- The load of a small electric cylinder is fastened to this fitting, at the tip of a hollow push rod.
- Rod: 7.98 mm outside; its front face is the datum. It is tapped M5 x 0.5, 7 deep.
- Load: standard M5 x 0.8, in a tapped hole or under a nut.
- The fitter must be able to hold the fitting still while tightening the load, since the rod's guide keys are small.
- At assembly a bush of 8 mm bore passes over it.
- 113 N along the axis, push and pull, over 2 million double strokes; side loads are carried elsewhere.
- Dry indoor air; 800 a year.

One turned piece of stainless 303 carries both threads, with a collar between them.

The collar is 7.96 mm in diameter, so the bush slides over it, and 2 mm long. It seats on the rod's face and takes the push directly. Two milled flats, 7 mm across, take a thin spanner, so the tightening torque stays out of the guide keys.

The stud is 7.5 mm long. A relief of 3.8 mm diameter and 1.3 mm length lets the thread run out before the collar, so the load can seat flat. This is the thinnest section: 113 N on 11.3 mm² is 10 MPa, low enough for repeated push and pull.

The tail is M5 x 0.5 and 6 mm long, 1 mm less than the tapped depth, so the collar seats first. Its own relief is 0.9 mm long. Stud and collar are turned on the bar, the flats milled, and the tail turned last.

The model, in CadQuery:

```python
"""Rod end."""

import cadquery as cq

FRAME = 20
EDGE = 0.2  # edge break
ROD_D = 8
ROD_PLAY = 0.02  # f7 in the bush
CHROME = 0.01
ROD_GROUND = ROD_D - ROD_PLAY - 2 * CHROME  # before plating
FINE_RELIEF = 0.9
COLLAR_L = 2
COLLAR_FLATS = 7
STUD_D = 5  # M5 x 0.8
STUD_L = 7.5
STUD_TIP = 0.7
STUD_RELIEF = 1.3
STUD_NECK = 3.8
STUD_PIP = 0.5  # centre mark in the tip
TAIL_L = 6  # M5 x 0.5 into the rod
TAIL_NECK = 4.2


def half_section(points):
    """Sketch of a turned outline, from (diameter, z) points."""
    return cq.Workplane("XZ").polyline([(d / 2, z) for d, z in points]).close()


tip, collar = COLLAR_L + STUD_L, ROD_GROUND
outline = [(0, -TAIL_L), (TAIL_NECK, -TAIL_L), (STUD_D, (STUD_D - TAIL_NECK) / 2 - TAIL_L), (STUD_D, -FINE_RELIEF),
           (TAIL_NECK, -FINE_RELIEF), (TAIL_NECK, 0), (collar, 0), (collar, COLLAR_L - EDGE), (collar - 2 * EDGE, COLLAR_L),
           (STUD_NECK, COLLAR_L), (STUD_NECK, COLLAR_L + STUD_RELIEF), (STUD_D, COLLAR_L + STUD_RELIEF),
           (STUD_D, tip - STUD_TIP), (STUD_D - 2 * STUD_TIP, tip), (STUD_PIP, tip), (0, tip - STUD_PIP / 2)]
end = (
    half_section(outline)
    .revolve(360, (0, 0, 0), (0, 1, 0))
    .intersect(cq.Workplane("XY").box(FRAME, COLLAR_FLATS, FRAME))
)

result = end
```
